- This piece shields the left end of a drone's tilting camera from side knocks.
- Datum: x to the aircraft's left, y to the tail, z up from the ground, in mm.
- It is carried by a lug on the hull: outer face at x 38.2, y from -101 back to the hull, z 26 to 38.6. Two M2 inserts open in that face at y -97.5, z 35.2 and 29.4.
- Hull front face: y -92. Underside of the body above: z 42.
- The drum that carries the camera's pivot is centred on y -108, z 27. Its cap is 18 across and ends at x 32.6; it sways a little on rubber mounts.
- Propeller tips pass at x 55. The ring round the propeller, part of the front arm, comes nearer: its outside has a radius of 72 about x 119, y -111, from z 21.5 to 40.
- Load: a 20 N knock inward at the front end.
- Dry outdoor use; 150 a year.

At 150 a year, a small block with bevels on every side suits sintering in PA12.

The guard runs from y -92.3 to -114.5, past the tilt axis, and keeps 0.3 mm seams to the hull behind and the body above. Its inner face stands at x 34.4 beside the drum's cap, which leaves 1.8 mm for sway. A lip along its foot stands in to x 33 and comes within 0.7 mm of the cap's lower edge, which is the tightest place. Outside it stops near x 46, well clear of the propeller but only about 2.4 mm from the ring round it. That ring also covers the guard's two screws, so the guard is fitted before the front arm.

A recess with 0.2 mm of play fits over the lug, so the lug locates the guard and the screws only clamp. An inward knock at the front tips the guard about the lug's front edge: 20 N × 13.5 / 3.5 = 77 N, shared by two M2 screws.

A pocket in the outer face leaves 2 mm of nylon under the screw heads and sinks them below the surface. Outer edges are rounded by 1 mm.

CAD program (build123d, mm):

```python
"""Left gimbal guard."""

from functools import cache
from build123d import *

FIT = 0.2  # play between sintered pieces
BELT_Z = 42
GUARD_SIDE = [(-92.3, 41.7), (-103, 41.7), (-112.4, 38.4), (-114.5, 28), (-109, 15.5), (-98, 15.5), (-92.3, 22)]
GUARD_FRONT = [(34.4, 41.7), (44.4, 41.7), (46.2, 39), (46.2, 28), (38.5, 15.5), (33, 15.5), (33, 18), (34.4, 19.5)]
GUARD_PLAN = [(30, -90), (46.9, -90), (42.4, -120), (30, -120)]
GUARD_POCKET = [(-94.3, 38.4), (-102, 38.4), (-109.4, 35.8), (-111, 28.5), (-101, 26.4), (-94.3, 26.4)]
GUARD_LUG_X, GUARD_SCREWS = 38.2, ((-97.5, 35.2), (-97.5, 29.4))
CLEAR = 2.4
CUT = Mode.SUBTRACT
COMMON = Mode.INTERSECT


def oblong(u, v):
    return [(u[0], v[0]), (u[1], v[0]), (u[1], v[1]), (u[0], v[1])]


def outline(points, r=0, grow=0):
    with BuildSketch() as sketch:
        turning = sum(a[0] * b[1] - b[0] * a[1] for a, b in zip(points, [*points[1:], points[0]]))
        Polygon(*(points if turning > 0 else points[::-1]), align=None)
        if grow:
            offset(amount=grow, kind=Kind.INTERSECTION)
        if r:
            fillet(sketch.vertices(), r)
    return sketch.sketch


def prism(shape, start, end, plane=Plane.XY, r=0, mode=Mode.ADD):
    """Extrudes an outline along the plane's normal."""
    sketch = outline(shape, r) if isinstance(shape, list) else shape
    return extrude(plane.offset(start) * sketch, amount=end - start, dir=plane.z_dir, mode=mode)


def along_x(shape, x0, x1, r=0, mode=Mode.ADD):
    """Extrudes a (y, z) outline."""
    return prism(shape, min(x0, x1), max(x0, x1), Plane.YZ, r, mode)


def along_y(shape, y0, y1, r=0, mode=Mode.ADD):
    """Extrudes an (x, z) outline."""
    return prism(shape, -y1, -y0, Plane.XZ, r, mode)


def rod(d, start, end, mode=Mode.ADD):
    way = Vector(end) - Vector(start)
    add(Solid.make_cylinder(d / 2, way.length, Plane(origin=start, z_dir=way)), mode=mode)


@cache
def make_left_gimbal_guard():
    with BuildPart() as part:
        along_x(GUARD_SIDE, 30, 50)
        along_y(GUARD_FRONT, -120, -90, mode=COMMON)
        prism(GUARD_PLAN, 0, BELT_Z, mode=COMMON)
        fillet([edge for edge in part.edges() if edge.center().Z > 20 or edge.center().X > 36 or edge.center().Z < 16], 1)
        along_x(GUARD_POCKET, GUARD_LUG_X + 2, 50, 1.2, CUT)
        along_x(oblong((-101 - FIT, -90), (26 - FIT, 38.6 + FIT)), 30, GUARD_LUG_X, mode=CUT)
        for y, z in GUARD_SCREWS:
            rod(CLEAR, (30, y, z), (50, y, z), CUT)
    return part.part


result = make_left_gimbal_guard()
```
